Job: pass the torque of a small servo's train to its output gear. The part turns on a fixed Ø1.5 mm hardened pin, greased, at up to 185 rpm. Measure from its underside, z = 0.

- Input: 9-tooth pinion, module 0.3, 25°, shift +0.35, centres 6.455 mm, z 0 to 2.2. Reduction 34:9.
- Output: 25-tooth wheel, module 0.4, 25°, shift −0.15, centres 7.14 mm, on the opposite side, z 2.35 to 4.9. Reduction 25:10.
- Another gear on the pin ends at z −0.05; the pin's socket begins at 5.0.
- The output's shaft limits this gear to 5.4 mm radius below z 2.2.

Stall torque is 88 mN m, with 17 N at the input teeth and 39 N at the output teeth, which rarely see 90 N in a hard knock. Free play adds up at the steered wheels, so the bore must run close. 100,000 a year.

39 N on teeth 2.55 mm wide of module 0.4 is 38 MPa, and tooth form with notch makes it about 115 MPa. Moulded plastics are out. Die-cast zinc takes it, and the rare 90 N, at about 265 MPa, only just. It gives finished teeth from the tool; cutting them from bar would add two gear-cutting steps to each of 100,000 pieces.

The wheel has 34 teeth and is 10.59 mm across, just inside the 5.4 mm radius. The 10-tooth pinion stands on it up to z = 4.9.

A solid wheel would be heavy and slow to freeze, so I core its underside 1.2 mm deep. That leaves a 1.0 mm web, a 3.2 mm hub and 0.8 mm of rim below the tooth roots.

The metal enters on the axis. Drilling the bore removes the gate, and a mandrel sizes it to 1.52 mm, for 0.02 mm of play on the pin.

The part in CadQuery (millimetres):

```python
"""Third gear."""

import math
import cadquery as cq


class Gear:
    def __init__(self, teeth, shift, addendum, thinning):  # all but the teeth in modules
        self.teeth = teeth
        self.shift = shift
        self.addendum = addendum
        self.thinning = thinning


class Stage:
    def __init__(self, module, pressure_angle, pinion, wheel):
        self.module = module
        self.pressure_angle = pressure_angle
        self.pinion = pinion
        self.wheel = wheel


EDGE_R = 0.2
FINE_LEAD_IN = 0.15
STAGES = [
    Stage(0.2, 20, Gear(9, 0.6, 0.95, -0.1), Gear(51, -0.35, 1.25, 0.2)),
    Stage(0.3, 25, Gear(9, 0.5, 1.05, -0.3), Gear(34, -0.55, 1.0, 0.35)),
    Stage(0.3, 25, Gear(9, 0.35, 1.0, -0.1), Gear(34, -0.4, 1.05, 0.15)),
    Stage(0.4, 25, Gear(10, 0.45, 0.85, 0.1), Gear(25, -0.15, 1.2, -0.1)),
]
TIP_CLEARANCE, ROOT_ROUND = 0.2, 0.3  # in modules; the centres' play adds to the clearance
THIRD_B = 2.2
THIRD_H = 4.9
RIM_UNDER_ROOT = 0.8
WEB_T = 1.0
THIRD_HUB_D = 3.2
CORING_DRAFT = 5.0
MIDDLE_PIN_D = 1.5
SIZED_PLAY = 0.02


def polar(radius, degrees):
    return radius * math.cos(math.radians(degrees)), radius * math.sin(math.radians(degrees))


def root_radius(stage, gear, mate):
    return stage.module * (gear.teeth / 2 + gear.shift - mate.addendum - TIP_CLEARANCE)


def tip_radius(stage, gear):
    return stage.module * (gear.teeth / 2 + gear.shift + gear.addendum)


def tooth_outline(stage, gear, mate, phase):
    """Involute spur teeth with round roots, one of them centred on the angle phase."""
    alpha, step = math.radians(stage.pressure_angle), 360 / gear.teeth
    pitch_r, root_r = stage.module * gear.teeth / 2, root_radius(stage, gear, mate)
    base_r, foot_r, tip_r = pitch_r * math.cos(alpha), root_r + ROOT_ROUND * stage.module, tip_radius(stage, gear)
    at_base = (math.pi / 2 + 2 * gear.shift * math.tan(alpha) - gear.thinning) / gear.teeth + math.tan(alpha) - alpha

    def half_angle(r):
        roll = math.acos(min(base_r / r, 1))
        return math.degrees(at_base - math.tan(roll) + roll)

    flank = [foot_r + share * (tip_r - foot_r) for share in (0, 0.15, 0.35, 0.65, 1)]
    outline = cq.Workplane("XY").moveTo(*polar(foot_r, phase - half_angle(foot_r)))
    for k in range(gear.teeth):
        middle = phase + k * step
        rising = [polar(r, middle - half_angle(r)) for r in flank]
        falling = [polar(r, middle + half_angle(r)) for r in flank[::-1]]
        outline = (
            outline.spline(rising[1:], includeCurrent=True)
            .lineTo(*falling[0])
            .spline(falling[1:], includeCurrent=True)
            .threePointArc(polar(root_r, middle + step / 2), polar(foot_r, middle + step - half_angle(foot_r)))
        )
    return outline.close()


def pinion_outline(stage, toward):
    """A tooth points toward the wheel."""
    return tooth_outline(stage, stage.pinion, stage.wheel, toward)


def wheel_outline(stage, toward):
    """A gap points toward the pinion."""
    return tooth_outline(stage, stage.wheel, stage.pinion, toward + 180 / stage.wheel.teeth)


def rim_bore(stage):
    """Radius to which a wide wheel is cored out under its teeth."""
    return root_radius(stage, stage.wheel, stage.pinion) - RIM_UNDER_ROOT


def compound_gear(wheel, wheel_toward, wheel_b, pinion, pinion_toward, height):
    """A wheel with the next stage's pinion on it."""
    upper = pinion_outline(pinion, pinion_toward).extrude(height - wheel_b).translate((0, 0, wheel_b))
    return wheel_outline(wheel, wheel_toward).extrude(wheel_b).union(upper)


def pin_bore(bore_d, mouth, top):
    """A gear's running bore, with a lead-in where it drops onto its pin."""
    return (
        cq.Workplane("XZ")
        .polyline([
            (0, mouth),
            (bore_d / 2 + FINE_LEAD_IN, mouth),
            (bore_d / 2, mouth + FINE_LEAD_IN),
            (bore_d / 2, top),
            (0, top),
        ])
        .close()
        .revolve(360, (0, 0, 0), (0, 1, 0))
    )


def coring(stage, hub_d, underside, depth):
    """The hollow between a cast wheel's hub and rim."""
    slope = depth * math.tan(math.radians(CORING_DRAFT))
    return (
        cq.Workplane("XZ")
        .polyline([
            (hub_d / 2 - slope, underside),
            (rim_bore(stage), underside),
            (rim_bore(stage) - slope, underside + depth),
            (hub_d / 2, underside + depth),
        ])
        .close()
        .revolve(360, (0, 0, 0), (0, 1, 0))
        .faces(">Z")
        .edges()
        .fillet(2 * EDGE_R)
    )


result = (
    compound_gear(STAGES[2], 0, THIRD_B, STAGES[3], 180, THIRD_H)
    .cut(coring(STAGES[2], THIRD_HUB_D, 0, THIRD_B - WEB_T))
    .cut(pin_bore(MIDDLE_PIN_D + SIZED_PLAY, 0, THIRD_H))
)
```
